Design the removable closure for the bottom of a miniature air cylinder. Heights are from the upper face of the DIN 472 8 × 0.8 circlip that holds it.

- The body's bore is 8 mm up to a shoulder at 1.05, then 6.8 mm up to 5.2, with a lead-in for an O-ring.
- Seal: O-ring 5 × 1, static, 8 bar.
- The circlip needs a little free height to spring into its groove.
- Air enters from the side through a 0.6 mm hole centred at 4.2, and must reach the whole piston face.
- The piston's 3.5 mm spigot ends at 3.7 when lowest and 5.5 when highest. A 2 mm thick ring magnet, 5.5 mm across, is glued on it; its underside comes down to 4.4. If the glue fails, the magnet must not be able to drop off.
- The closure must not attract the magnet.
- 3,000 a year; taken out whenever the seals are renewed.

Air at 8 bar pushes outward with 0.8 × 36.3 mm² = 29 N, a small load for a flange on a circlip. Aluminium 6061-T6 leaves the magnet alone; the plug is turned from bar and anodised.

The flange is 7.9 mm across and 0.9 thick, which leaves 0.15 mm under the shoulder for the circlip to snap in. Above it, a 6.7 mm body carries the O-ring in a groove with a 5.2 mm floor, squeezing the cord 20%.

The height of 4 mm is set by the magnet. At the piston's highest place the spigot is 1.5 mm away, less than the magnet's 2 mm, so a loose ring stays on. At the lowest place the spigot would hit a flat top, so a recess 4 mm wide and 0.7 deep takes its end and keeps 0.4 mm free. The top edge is chamfered 0.3 mm.

The plug has to come out whenever the seals are renewed. With the circlip off, a plain underside would give nothing to pull against the O-ring's grip, the piston stops 0.4 mm short of pushing the plug, and air would shoot it out. So the middle of the underside has an M2 thread for a puller screw, 1.6 mm deep in a 1.6 mm hole drilled 2.4 deep; the drill's point ends 0.4 mm below the recess.

The model, in build123d:

```python
"""End plug."""

from build123d import *

EDGE_BREAK = 0.1
LEAD_IN = 0.3  # chamfer on the top edge, which enters the bore first
STATIC_GLAND = 0.8  # end plug, squeezed 20 %
GROOVE_W = 1.5
CLIP_BORE_D = 8
PLUG_FLANGE_D, PLUG_FLANGE_H = CLIP_BORE_D - 0.1, 0.9
PLUG_BORE_D = 6.8  # wider than the piston's seal, which passes the lower airway without touching it
PLUG_D = PLUG_BORE_D - 0.1
PLUG_H = 4
PLUG_GROOVE_D, PLUG_GROOVE_Z = PLUG_BORE_D - 2 * STATIC_GLAND, 1.6
PLUG_RECESS_D, PLUG_RECESS_H = 4, 0.7  # for the end of the piston's spigot, so that the magnet can never leave it
PULLER_D, PULLER_CORE_D = 2, 1.6  # M2, for the screw that pulls the plug out
PULLER_TAP_DEPTH, PULLER_DRILL_DEPTH = 1.6, 2.4
PULLER_POINT_L = 0.48  # point of a 118 degree drill


def rim(part, z, d):
    """The round edge of diameter d at height z."""
    return [e for e in part.edges().filter_by(GeomType.CIRCLE) if abs(e.arc_center.Z - z) < 1e-6 and abs(2 * e.radius - d) < 1e-6]


with BuildPart() as plug:
    with BuildSketch(Plane.XZ):
        Polygon(
            (0, PULLER_DRILL_DEPTH + PULLER_POINT_L), (PULLER_CORE_D / 2, PULLER_DRILL_DEPTH), (PULLER_CORE_D / 2, PULLER_TAP_DEPTH),
            (PULLER_D / 2, PULLER_TAP_DEPTH), (PULLER_D / 2, 0),  # the thread is drawn at its full diameter
            (PLUG_FLANGE_D / 2, 0), (PLUG_FLANGE_D / 2, PLUG_FLANGE_H), (PLUG_D / 2, PLUG_FLANGE_H),
            (PLUG_D / 2, PLUG_GROOVE_Z), (PLUG_GROOVE_D / 2, PLUG_GROOVE_Z),
            (PLUG_GROOVE_D / 2, PLUG_GROOVE_Z + GROOVE_W), (PLUG_D / 2, PLUG_GROOVE_Z + GROOVE_W),
            (PLUG_D / 2, PLUG_H), (0, PLUG_H),
            align=None)
    revolve(axis=Axis.Z)
    chamfer(rim(plug, PLUG_H, PLUG_D), LEAD_IN)
    chamfer(rim(plug, PLUG_FLANGE_H, PLUG_FLANGE_D) + rim(plug, 0, PULLER_D), EDGE_BREAK)
    with Locations((0, 0, PLUG_H)):
        Hole(PLUG_RECESS_D / 2, PLUG_RECESS_H)

result = plug.part
```
